This cover closes the rear of a benchtop vacuum oven's cabinet, 711 wide and 516 mm high, backs a bonded slab of glass wool, and holds the pump and vent ports; 1,500 are needed a year. From the centre of the cabinet's rear, with x toward the control side and z up, the cabinet has pilot holes for 3.5 mm tapping screws at x ±344.5, z 0 and ±200, and at x 137 and -133, z ±247; the cover takes an M16 pump port at (292.5, -64), an M12 vent port at (292.5, -213), an M12 breaker neck at (320, -102), and at (320, -172) a snap-in cord clamp for a 15.9 mm hole with flats 14.3 mm apart, above and below. The mains cord and breaker make an earth bond necessary: an M5 x 16 stud, welded to the cover's inner face at (262, -180), takes the earth wire from the cabinet. It works indoors at about 45 °C, is wiped with ethanol, and must come off for service.

The cover has to close a large opening and locate four fittings, all in one plane. A flat blank of 1.2 mm steel DC01 does this: laser cut, with no bends, then powder coated. The earth stud, a separate piece that the program doesn't draw, is welded on before coating and its thread masked, since paint under the screws makes them no sure earth. The cabinet's own flanges lie behind its edges, and ten screws hold it against them, so it needs no flanges.

I make it 707 x 514 mm, which keeps it 2 mm inside the cabinet at each side and 1 mm at top and bottom, so that no edge overhangs. Its corners have a radius of 3 mm. The screw holes are 4 mm for 3.5 mm screws, and the port and breaker holes 16.5 and 12.5 mm, so each threaded fitting has 0.25 mm of play all round. The cord hole keeps its two flats, which stop the clamp from turning.

The part in OpenSCAD (millimetres):

```openscad
// Back cover, drawn in place in the cabinet. x = 0 lies 63 mm from the cabinet's
// centre, and x grows away from the control side: x here = -63 - the brief's x.
// y counts from the cabinet's front to its rear; z is the brief's.

$fn = 96;

WIDTH = 711;
DEPTH = 440;
HEIGHT = 516;
DOOR_W = 585;
TOP = HEIGHT / 2;
RIGHT = DOOR_W / 2;
LEFT = RIGHT - WIDTH;
COLUMN = (LEFT - RIGHT) / 2;
SHEET = 1.2;
REAR = DEPTH - SHEET;
CLEAR = 4;
EDGE = 11;
BACK_SCREWS = [
    for (x = [LEFT + EDGE, RIGHT - EDGE], z = [-200, 0, 200]) [x, z],
    for (x = [-200, 70], z = [EDGE - TOP, TOP - EDGE]) [x, z]
];
VACUUM_Z = -64;
PUMP_Z = VACUUM_Z;
BARB_Z = -213;
BREAKER = [-383, -102];
CORD = [-383, -172];

// Stands a profile up as a sheet, from y towards the rear.
module upright(y, thickness) {
    translate([0, y + thickness, 0])
        rotate([90, 0, 0])
            linear_extrude(thickness)
                children();
}

module holes(points, d) {
    for (p = points)
        translate(p) circle(d = d);
}

module rounded_rectangle(width, height, r) {
    offset(r = r)
        square([width - 2 * r, height - 2 * r], center = true);
}

module cord_hole() {
    translate(CORD)
        intersection() {
            circle(d = 15.9);
            square([15.9, 14.3], center = true);
        }
}

module cover() {
    upright(REAR, SHEET)
        difference() {
            translate([(LEFT + RIGHT) / 2, 0])
                rounded_rectangle(WIDTH - 4, HEIGHT - 2, 3);
            cord_hole();
            holes(BACK_SCREWS, CLEAR);
            holes([[COLUMN, PUMP_Z]], 16.5);
            holes([[COLUMN, BARB_Z], BREAKER], 12.5);
        }
}

cover();
```
